Twelve rollers of an omni wheel lie loose in the two faces of its hub. This part keeps six of them in, and comes off so that hair can be removed. The same part serves both faces: 60,000 a year. Heights are from the hub's seat, outwards.

- The hub's recess is 58 mm across.
- Roller pins, 2 mm thick, lie with their axes at −1.1 mm, in slots open towards this part.
- Rollers 12.4 mm thick and 17.8 mm long turn on them, tangent at radius 25.8 mm, every 60°.
- Six 1.7 x 5 mm screws, heads 3.2 x 1.4 mm, stand midway between them at radius 25 mm. The hub has a pocket there, 5.2 mm across and 1.2 mm deep.
- A drive insert lies at the centre: its 9 mm nose passes through on one face, its 13.7 mm flange must be held on the other.
- The servo's case comes to 1.6 mm, out to radius 9.9 mm. Keep 0.5 mm away, as the wheel leans.

One plate a face replaces twelve separate pin stops. It is ABS, 57.6 mm across and 1.2 mm thick, with six bays that let the rollers through. The arms between the bays cover the slots 0.1 mm above the pins, so no pin can climb out.

A screw head 1.4 mm high doesn't fit in a 1.2 mm plate. Each screw therefore has a cup, 5 mm across, that sinks 1.2 mm into the hub's pocket. The head lies flush at 1.5 mm depth, over 0.9 mm of plastic, and the cups locate the plate.

The middle is sunk by 0.2 mm over a 20 mm circle, which leaves 0.6 mm to the servo's case. The centre hole, 9.4 mm, passes the insert's nose on one face and traps its flange on the other. One mould thus makes both plates, without slides.

The part in CadQuery (millimetres):

```python
"""Pin retainer."""

import math
import cadquery as cq

DRAFT = 1  # degrees
WHEEL_D = 64
ROLLERS = 6
ROLLER_D = 12.4
PITCH = 360 / ROLLERS
ROLLER_R = (WHEEL_D - ROLLER_D) / 2
HUB_W = 19.2
WINDOW_L = 18.2
POCKET_GAP = 0.9
RETAINER_D, RETAINER_T, RETAINER_PLAY = 57.6, 1.2, 0.2
DISH_D, DISH_H, DISH_SLOPE = 20, 0.2, 1  # the plate's middle is sunk, so that the loaded wheel leans clear of the servo's case
SEAT_Z = HUB_W / 2 - RETAINER_T
HUB_SCREW_R = 25
HUB_SCREW_D = 1.7
CUP_D, CUP_H, CUP_BORE, CUP_DEPTH = 5, 1.2, 3.4, 1.5  # sunk screw seats of the retainer
INSERT_NOSE_D = 9


def lean(height, angle=DRAFT):
    """How far a drafted wall leans over its height."""
    return height * math.tan(math.radians(angle))


bay = (
    cq.Workplane("XY")
    .moveTo(2 * ROLLER_R, 0)
    .circle(WHEEL_D / 2 + POCKET_GAP + lean(SEAT_Z))
    .extrude(RETAINER_T)
    .intersect(
        cq.Workplane("XY")
        .rect(2 * WHEEL_D, WINDOW_L + 2 * lean(RETAINER_T))
        .extrude(RETAINER_T)
    )
)

plate = (
    cq.Workplane("XY")
    .circle(RETAINER_D / 2)
    .extrude(RETAINER_T)
    .rotate((0, 0, 0), (0, 0, 1), PITCH / 2)
)
for i in range(ROLLERS):
    plate = plate.cut(bay.rotate((0, 0, 0), (0, 0, 1), (i + 0.5) * PITCH))
plate = plate.edges("|Z").fillet(0.5).faces(">Z").edges().chamfer(0.3)

cups = (
    cq.Workplane("XY")
    .polarArray(HUB_SCREW_R, 0, 360, ROLLERS)
    .circle(CUP_D / 2)
    .extrude(-CUP_H)
)
retainer = plate.union(cups).faces("<Z").edges().chamfer(0.3)

dish = cq.Solid.makeCone(
    DISH_D / 2, DISH_D / 2 + DISH_SLOPE, DISH_H, pnt=cq.Vector(0, 0, RETAINER_T - DISH_H)
)
retainer = (
    retainer.cut(cq.Workplane(obj=dish))
    .copyWorkplane(cq.Workplane("XY", origin=(0, 0, RETAINER_T - DISH_H)))
    .pushPoints([(0, 0)])
    .cskHole(INSERT_NOSE_D + 2 * RETAINER_PLAY, INSERT_NOSE_D + 0.8, 90)
    .copyWorkplane(cq.Workplane("XY", origin=(0, 0, RETAINER_T)))
    .polarArray(HUB_SCREW_R, 0, 360, ROLLERS)
    .cboreHole(HUB_SCREW_D + 0.2, CUP_BORE, CUP_DEPTH)
)

result = retainer
```
